One link of a bicycle derailleur turns on this pin, which stands out from one side of an aluminium body. The link must swing freely but hardly move along the pin.

Measured from the body's machined face:

- The body's hole is reamed to 6.00 mm for 7.4 mm, then 5.8 mm across down to a flat floor at 8 mm.
- The link with its two bush flanges is 14.0 mm wide. The bushes have a 6 mm bore and a PTFE lining.
- End play of the link: 0.1 mm.
- A bought E-clip, DIN 6799 size 4 and 0.7 mm thick, keeps the link on.
- Load: up to about 400 N across the pin at the link's mid-width, when the rider hauls the linkage against its stop.
- Wet, gritty and rarely oiled. The pin must not turn or work loose in the body.

We need 20,000 a year.

The pin is held at one end only, so bending is the first check. 400 N at 7 mm from the face, on a 5.97 mm journal, gives about 135 MPa. Stainless steel 304 bears that and needs no plating that could wear off in the bushes. It is headed from wire, grooved on a lathe and ground.

The seat is 6.02 mm, a 0.02 mm press fit. Its last millimetre tapers, so it starts straight and clears the narrower bottom of the hole. The pin is pressed down until it meets the flat floor, 8 mm deep, so the groove's position doesn't depend on the press operator.

The journal is 14.05 mm long up to the groove: 14.0 mm of link and 0.1 mm of play, less the 0.05 mm that the 0.7 mm clip can shift in its groove. At 14.1 mm the link would have 0.15 mm of play. At 5.97 mm it leaves 0.03 mm in the bushes. The groove is 4 mm across and 0.75 mm wide, with a 1.5 mm collar beyond it and a rounded end that guides the link on.

The model, in CadQuery:

```python
"""Inner pin."""

import cadquery as cq

END_PLAY = 0.1
RUNNING_PLAY = 0.03
BUSH_T = 0.5
UPPER_BUSH = (6, 5, 9)
PIN_D = UPPER_BUSH[0]
BEYOND = BUSH_T + END_PLAY / 2  # from a link's face to what holds it
HEAD_FACES = (-3.5, 9.5)
PIN_END, PIN_TIGHT = 1.5, 0.02
PIN_SEAT, PIN_LEAD = 8, 1  # a pin is pressed home on the flat floor of its hole, which sets the end play
CLIP_GROOVE = 4
CLIP_T = 0.7
CLIP_SHIFT = 0.05  # the clip's room in its groove, which is part of the end play

length = HEAD_FACES[1] - HEAD_FACES[0] + 2 * BEYOND - CLIP_SHIFT  # from the body to the groove

seat, journal, collar = (PIN_D + PIN_TIGHT) / 2, (PIN_D - RUNNING_PLAY) / 2, -length - CLIP_T - CLIP_SHIFT

result = (
    cq.Workplane("XZ")
    .polyline([
        (0, PIN_SEAT),
        (seat - 0.35, PIN_SEAT),
        (seat, PIN_SEAT - PIN_LEAD),
        (seat, 0.2),
        (journal, 0),
        (journal, -length),
        (CLIP_GROOVE / 2, -length),
        (CLIP_GROOVE / 2, collar),
        (journal, collar),
        (journal, collar - PIN_END),
        (0, collar - PIN_END),
    ])
    .close()
    .revolve(360, (0, 0, 0), (0, 1, 0))
    .faces("<Z")
    .edges()
    .fillet(1)
)
```
